On the turning column of a stone-sawing robot, a converter board of 66 × 176 mm must stay dry amid water and marble slurry (IP65), in a housing closed by a separate flat lid on a foam gasket 3 mm thick. The housing stands on a shelf with four 7 mm holes at ±35 and ±98 mm from its centre; the board's six M3 holes lie at ±29 / ±84 mm and at 12 / ±34.5 mm from the board's own centre, and seven cables of 6.4 mm enter from one long side through M12×1.5 glands, 23 mm apart to match the board's connectors. It carries only itself and the board, shakes with the machine, and 20 are needed a year.

Seven glands at 23 mm pitch and a 176 mm board set the length, so the box is 130 × 210 × 46 mm. At 20 a year it is milled from a block of 6061-T6: no mould to pay for, and no welds to leak.

The board sits 25 mm off centre, which leaves 52 mm between its edge and the gland wall for bending the cables. That wall is 5 mm thick, enough for the fine gland thread. The end walls are 13 mm thick because they hold the lid's M4 threads and, from below, the M6 threads for the shelf. All of these are blind and lie outside the room, so no screw opens a path for water. The board's M3 threads also end inside the 10 mm floor.

A rebate 2 mm deep squeezes the gasket by a third. A 1.5 mm land round it takes the lid's clamping force.

CAD program (CadQuery, mm):

```python
"""Resolver box."""

import cadquery as cq

GASKET_ROOM = 2
GASKET_LAND = 1.5
PITCH = {3: 0.5, 4: 0.7, 5: 0.8, 6: 1, 8: 1.25, 10: 1.5, 12: 1.75, 16: 2, 20: 2.5, 24: 3}
BOX_SIZE = (130, 210, 46)
BOX_WALL = 5
BOX_FLOOR = 10
BOARD_SIZE = (66, 176)
BOARD_X = -25
GLAND_PITCH = 23
GLAND_Z = 20


def corners(x, y):
    return [(x, y), (-x, y), (-x, -y), (x, -y)]


def slab(width, depth, height, radius, z=0):
    return (
        cq.Workplane("XY", origin=(0, 0, z))
        .box(width, depth, height, centered=(True, True, False))
        .edges("|Z")
        .fillet(radius)
    )


def drilled(plane, points, d, depth):
    return cq.Workplane(plane).pushPoints(points).circle(d / 2).extrude(-depth)


def tapped(body, plane, points, d, depth):
    """Cuts blind tapped holes. Threads are drawn at their major diameter."""
    return body.cut(drilled(plane, points, d, depth)).cut(
        drilled(plane, points, d - PITCH[d], depth + 3 * PITCH[d])
    )


BOX_FEET = corners(35, BOX_SIZE[1] / 2 - 7)  # blind holes in its end walls
GLANDS = [(k - 3) * GLAND_PITCH for k in range(7)]
LID_SCREWS = corners(BOX_SIZE[0] / 2 - 8, BOX_SIZE[1] / 2 - 7)
BOARD_HOLES = corners(BOARD_SIZE[0] / 2 - 4, BOARD_SIZE[1] / 2 - 4) + [(12, -GLAND_PITCH * 1.5), (12, GLAND_PITCH * 1.5)]
BOX_ROOM = (BOX_SIZE[0] - 2 * BOX_WALL, BOX_SIZE[1] - 26, 8)
BOX_POSTS = [(BOARD_X + x, y) for x, y in BOARD_HOLES]
BOX_REBATE = (BOX_SIZE[0] - 2 * GASKET_LAND, BOX_SIZE[1] - 2 * GASKET_LAND, 8 - GASKET_LAND)

TOP = cq.Plane(origin=(0, 0, BOX_SIZE[2]), xDir=(1, 0, 0), normal=(0, 0, 1))
FLOOR = cq.Plane(origin=(0, 0, BOX_FLOOR), xDir=(1, 0, 0), normal=(0, 0, 1))
UNDERSIDE = cq.Plane(origin=(0, 0, 0), xDir=(1, 0, 0), normal=(0, 0, -1))
GLAND_SIDE = cq.Plane(origin=(BOX_SIZE[0] / 2, 0, GLAND_Z), xDir=(0, 1, 0), normal=(1, 0, 0))

part = (
    slab(*BOX_SIZE, 8)
    .cut(slab(*BOX_ROOM[:2], BOX_SIZE[2], BOX_ROOM[2], z=BOX_FLOOR))
    .cut(slab(*BOX_REBATE[:2], GASKET_ROOM, BOX_REBATE[2], z=BOX_SIZE[2] - GASKET_ROOM))
)
part = tapped(part, TOP, LID_SCREWS, 4, 12)
part = tapped(part, UNDERSIDE, BOX_FEET, 6, 14)
part = part.cut(drilled(GLAND_SIDE, [(y, 0) for y in GLANDS], 12, BOX_WALL))
part = tapped(part, FLOOR, BOX_POSTS, 3, 6.5)

result = part
```
